Please design the pivot for a door latch. The latch is a 5 mm steel plate with a 6.2 mm hole. It swings 9 degrees when the operator presses its button, and it hooks over a pin on the frame. The button stands out through a slot in the door's face, 6 mm wide, which leaves the latch 0.5 to each side.

The pivot stands on the inside of the door's side wall, which is 1.5 mm sheet with a 3.4 mm hole. From that wall's inner face, the frame's rim reaches to 8 mm and the hook's pin ends at 16.5. The latch must run between the two without touching the rim, and must come off for replacement.

Someone will pull at the shut door without pressing the button: allow 100 N on the latch, square to the pivot. Indoor use, a few dozen openings a day. 400 a year.

The latch has to sit between 8 and 16.5 from the wall. A shoulder at 10.8 puts it at 10.8 to 15.8: 2.8 clear of the rim, and fully on the pin.

Below the shoulder the post is 10 across, to give it a broad foot on thin sheet. An M3 thread, 6 deep, takes a screw from outside. Above it a 5.96 journal leaves 0.24 play in the latch's hole. The 100 N acts 2.5 from the shoulder, and 250 N·mm on that journal (21 mm³) is 12 MPa. At the foot, 1,330 N·mm on 97 mm³ is 14 MPa.

A groove, 4 across and 0.75 wide, starts 5.3 above the shoulder. It takes a standard 4 mm retaining clip and leaves the latch 0.3 of end play. The latch can't come off while the post stands: it would have to slide 7.3, and the button's slot gives it 0.5. To replace it, undo the screw, draw latch and post inward together until the button is out of its slot, then take off the clip.

It is turned from free-cutting steel bar, tumbled and zinc plated.

CAD program (FreeCAD, mm):

```python
"""Latch pivot."""

import FreeCAD as App
import Part
from FreeCAD import Vector

LATCH_POST = 10.8
PITCH = {3: 0.5, 3.5: 0.79, 4: 0.7, 5: 0.8, 6: 1, 8: 1.25, 12: 1.75}
POST_THREAD = 6


def tapped(d, depth):
    thread = Part.makeCylinder(d / 2, depth)
    drill = Part.makeCylinder((d - PITCH[d]) / 2, depth + 2 * PITCH[d])
    return thread.fuse(drill)


def turned(profile):
    points = [Vector(r, 0, z) for r, z in profile]
    face = Part.Face(Part.makePolygon(points + points[:1]))
    return face.revolve(Vector(0, 0, 0), Vector(0, 0, 1), 360)


GROOVE = LATCH_POST + 5.3
LATCH_PIVOT = [(0, 0), (5, 0), (5, LATCH_POST), (2.98, LATCH_POST), (2.98, GROOVE), (2, GROOVE), (2, GROOVE + 0.75), (2.98, GROOVE + 0.75), (2.98, GROOVE + 2), (0, GROOVE + 2)]

post = turned(LATCH_PIVOT).cut(tapped(3, POST_THREAD))

result = post
Part.show(result)
```
